- A flat picture piece that a toy chameleon picks off the floor with its tongue and drops into its mouth.
- Tongue tip: a 5 mm magnet behind 1.7 mm of plastic, with a flat sole 5 mm across that widens to 8.4 mm within 1.7 mm of height. It sweeps in within 10 degrees of level, about 2 mm above the floor, and must climb onto the piece from any side without pushing it away.
- Steel: a plate 10 mm across and 0.5 mm thick goes into the piece and gives the magnet its hold. It must not scratch the floor.
- Pull: about 0.12 N with the steel 2.7 mm from the magnet.
- Release: two ramps, 11.4 mm over their outsides, slide in over the piece's rim and press it down off the magnet.
- A picture is printed on top.
- Children step on it. At least 200,000 a year.

Since the tongue may come from any side, the piece is round. At 23 mm across it extends well past both ramps, and leaves a flat of about 16.6 mm for the picture.

Height matters most: the tip passes 2 mm above the floor, so the disc is 2 mm thick. If the tip comes lower, it meets a bevel, 2.5 mm wide and 1.2 mm high, and rides up. The same bevel lets the ramps in over the rim. A 3 mm radius leads from bevel to flat, so the sole doesn't catch.

The steel lies in a pocket 1 mm deep, open below. That leaves 1 mm of plastic over it, so it is 1.7 + 1 = 2.7 mm from the magnet, as the brief's pull assumes. It is also 0.5 mm clear of the floor. Plastic and steel together weigh about 1 g, or 0.01 N, a twelfth of the pull.

ABS takes print well and survives a foot. The disc is moulded in one shot, parted at its underside.

CAD program (build123d, mm):

```python
"""Disc."""

from build123d import *

GLUE = 0.15
DISC_D, DISC_H, DISC_BEVEL = 23, 2, (2.5, 1.2)
INSERT_D = 10
SUB = Mode.SUBTRACT


def rod(at, d, z0, z1):
    return Solid.make_cylinder(d / 2, abs(z1 - z0), Plane((*at, min(z0, z1))))


with BuildPart() as disc:
    with BuildSketch(Plane.XZ) as half:
        Polygon((0, 0), (0, -DISC_H), (DISC_D / 2, -DISC_H), (DISC_D / 2, -DISC_BEVEL[1]), (DISC_D / 2 - DISC_BEVEL[0], 0), align=None)
        fillet(half.vertices().group_by(Axis.X)[1], 3)
    revolve(axis=Axis.Z)
    add(rod((0, 0), INSERT_D + GLUE, -DISC_H, -1), mode=SUB)

result = disc.part
```
